The robot finds its way by a downward camera that reads codes on the floor. This part holds the camera above a window in the 4 mm base plate. The datum is the plate's top, under the camera's axis; x is forward.

- The camera's face lies at z = 68. It has four M3 threads on a 30 mm square and an 18 mm lens barrel that reaches down 12 mm. It weighs 160 g.
- Below it hang a 66 x 48 mm light board, its length along x and its top at z = 54, and its filter, on the same screws.
- The window pane, 68 x 48 x 3 mm with its length along x, is glued to the plate.
- The plate has holes for M5 screws at (±43, ±16) and 5.1 mm holes for 5 mm dowels at (±43, 0), all from below.
- Motors end at y = ±37. A moving bar comes to within x = 53.
- The camera must stay square to the robot, as its angle steers it.
- 200 a year.

The camera's angle is the robot's heading, so I want one stiff piece located by dowels. They stand 86 mm apart; with 0.05 mm of play either way at each, the mount turns by at most 1.2 mm in a metre.

The camera's M3 screws alone would not hold it square on the mount. They have 0.2 mm of play either way in their 3.4 mm holes, 21.2 mm from its axis, so it could turn by a further 9.4 mm in a metre before they are tight. The roof therefore has two holes at (-24, ±14) for pressed 4 x 12 mm dowels that stand 4 mm above it; the camera, which is 44 mm square, is pushed back against them while its screws are tightened. These two holes are 28 mm apart and must be square to the feet's dowel holes within 0.05 mm over that length, which leaves the camera at most a further 1.8 mm in a metre.

The mount is an arch of 6061-T6, milled in profile from the side. It is 100 mm long, 68 mm high and 50 mm wide, which leaves 12 mm to each motor and 3 mm to the moving bar. The opening is 72 mm wide, so the pane has 2 mm at each end; the light board hangs where the inner corners curve in, and has 2.3 mm.

The legs are 14 mm thick and leave 4.5 mm of metal beside the M5 threads and dowel holes in their feet. The roof is 8 mm thick, with a 22 mm hole for the lens barrel, four 3.4 mm holes for the long camera screws and two 4 mm holes for the camera's dowels. Inner corners have a 9 mm radius, which suits a stout cutter.

The model, in build123d:

```python
"""Camera mount. Drawn as it is milled: its feet are the face y = 0."""

from build123d import *

BOTH = (-1, 1)  # right and left, or rear and front
CORNERS = [(sx, sy) for sx in BOTH for sy in BOTH]
UP = (0, 0, 1)
CLEAR = {3: 3.4, 4: 4.5, 5: 5.5, 6: 6.6, 8: 9}  # clearance holes, ISO 273 medium
MOUNT_L, MOUNT_W, MOUNT_H, MOUNT_SPAN, MOUNT_ROOF, MOUNT_SCREW_Y, LENS_HOLE = 100, 50, 68, 72, 8, 16, 22
MOUNT_X = (MOUNT_L + MOUNT_SPAN) / 4
READER_HOLES = 30
READER_W, READER_DOWEL_D, READER_DOWEL_Y = 44, 4, 14  # the camera is pushed back against two pressed dowels, which hold it square


def at(point, way=UP, along=None):
    """A place whose z axis points the given way."""
    along = along or ((0, 1, 0) if abs(way[0]) > 0.9 else (1, 0, 0))
    return Plane(point, Vector(along) - Vector(way).normalized() * Vector(along).dot(Vector(way).normalized()), way).location


def rounded(points):
    """A face through corners (x, y) or (x, y, radius)."""
    turn = sum(a[0] * b[1] - b[0] * a[1] for a, b in zip(points, [*points[1:], points[0]]))
    with BuildSketch() as shape:
        Polygon(*[p[:2] for p in (points if turn > 0 else points[::-1])], align=None)
        for x, y, *radius in points:
            if radius and radius[0]:
                fillet(shape.vertices().sort_by_distance((x, y, 0))[0], radius[0])
    return shape.sketch


def grid(length, width):
    return [(sx * length / 2, sy * width / 2) for sx, sy in CORNERS]


MOUNT_SCREWS = grid(2 * MOUNT_X, 2 * MOUNT_SCREW_Y)
MOUNT_DOWELS = [(sx * MOUNT_X, 0) for sx in BOTH]


def mount_outline():
    out, gap, under = MOUNT_L / 2, MOUNT_SPAN / 2, MOUNT_H - MOUNT_ROOF
    return rounded([(out, 0, 1), (out, MOUNT_H, 6), (-out, MOUNT_H, 6), (-out, 0, 1), (-gap, 0, 1), (-gap, under, 9), (gap, under, 9), (gap, 0, 1)])


with BuildPart() as mount:
    extrude(mount_outline(), MOUNT_W / 2, both=True)
    with Locations(at((0, MOUNT_H, 0), (0, 1, 0))):
        Hole(LENS_HOLE / 2, 2 * MOUNT_ROOF)
        with GridLocations(READER_HOLES, READER_HOLES, 2, 2):
            Hole(CLEAR[3] / 2, 2 * MOUNT_ROOF)
        with Locations(*((-(READER_W + READER_DOWEL_D) / 2, sy * READER_DOWEL_Y) for sy in BOTH)):
            Hole(READER_DOWEL_D / 2, 2 * MOUNT_ROOF)
    with Locations(*(at((x, 0, y), (0, -1, 0)) for x, y in MOUNT_SCREWS)):
        Hole(2.5, 14)
    with Locations(*(at((x, 0, y), (0, -1, 0)) for x, y in MOUNT_DOWELS)):
        Hole(2.5, 11)

result = mount.part
```
